One axle design serves three gearboxes in a floor robot: two for the drive wheels, one for the brush roller. It joins the last gear to the wheel's hub or to the roller's drive piece. All three are plastic, and their bores will follow the axle. Distances run from the gear-side face of the inner bush toward the wheel.

- Two sintered bushes, bore 5.02 mm, at 0 to 5 mm and 6.9 to 11.9 mm.
- The gear lies at −0.1 to −4.5 mm. The case's cover is at −9.5 mm. In the wheels' gearboxes the next gear's rim turns beside the axle at −5 to −9 mm, 5.1 mm from its centre.
- The hub begins at 12.1 mm. Nothing may pass the wheel's face at 20.5 mm.
- Wheel: 17 N across the axle, acting between 3.5 and 20.5 mm, and 0.6 N m at most. Roller: 0.12 N m, 1,000 rpm.
- It goes in from the gear side, after bushes and gear, and the wheel is then pressed on against it.
- Damp floors and hair. 900,000 a year in all.

At 900,000 a year a headed blank beats turning: little is wasted, and the head comes free. The steel is C10C, which upsets easily and is then case-hardened for the bushes. Zinc keeps off rust. The journal is ground after plating, since soft zinc would rub off into the bushes; there their oil protects the bare steel.

The diameters step down from the gear's side, so the axle slides through everything from there:

- **Head, 7.5 mm:** stops against the gear and takes the anvil while the wheel is pressed on.
- **Gear seat, 5.4 mm:** knurled, and larger than the journal, so the knurl never enters a bush.
- **Journal, 4.96 mm:** leaves 0.06 mm in the bushes.
- **Hub seat, 4.5 mm:** knurled, and passes the bushes without scraping them. A chamfer leads it in.

The thin end decides the strength. 0.6 N m gives 16 × 600 / (π × 4.5³) = 34 MPa in shear. 17 N at the tyre's far edge, 8.4 mm out, bends it with 16 MPa. That leaves ample reserve for knocks.

CAD program (CadQuery, mm):

```python
"""Axle. Knurled under the gear and under the hub; both seats are drawn plain, at the size over the knurl.

The gear-side face of the inner bush lies at z = 2.5, and the wheel lies toward -z.
"""

import cadquery as cq

CASE_FLOOR = 2.5
GEAR_LOW = 3
GEAR_FACE = 4
AXLE_D, AXLE_GEAR_D, AXLE_HUB_D, AXLE_HEAD_D, AXLE_END = 5, 5.4, 4.5, 7.5, -17.6
BUSH_W = -9.4


def axle_profile():
    """A half section (r, z)."""
    top, journal = GEAR_LOW + GEAR_FACE, AXLE_D / 2 - 0.02
    return [
        (0, AXLE_END),
        (AXLE_HUB_D / 2 - 0.4, AXLE_END),
        (AXLE_HUB_D / 2, AXLE_END + 0.6),
        (AXLE_HUB_D / 2, BUSH_W - 0.2),
        (journal, BUSH_W + 0.2),
        (journal, CASE_FLOOR + 0.1),
        (AXLE_GEAR_D / 2, CASE_FLOOR + 0.5),
        (AXLE_GEAR_D / 2, top),
        (AXLE_HEAD_D / 2, top),
        (AXLE_HEAD_D / 2, top + 1.3),
        (AXLE_HEAD_D / 2 - 0.4, top + 1.7),
        (0, top + 1.7),
    ]


result = cq.Workplane("XZ").polyline(axle_profile()).close().revolve(360, (0, 0), (0, 1))
```
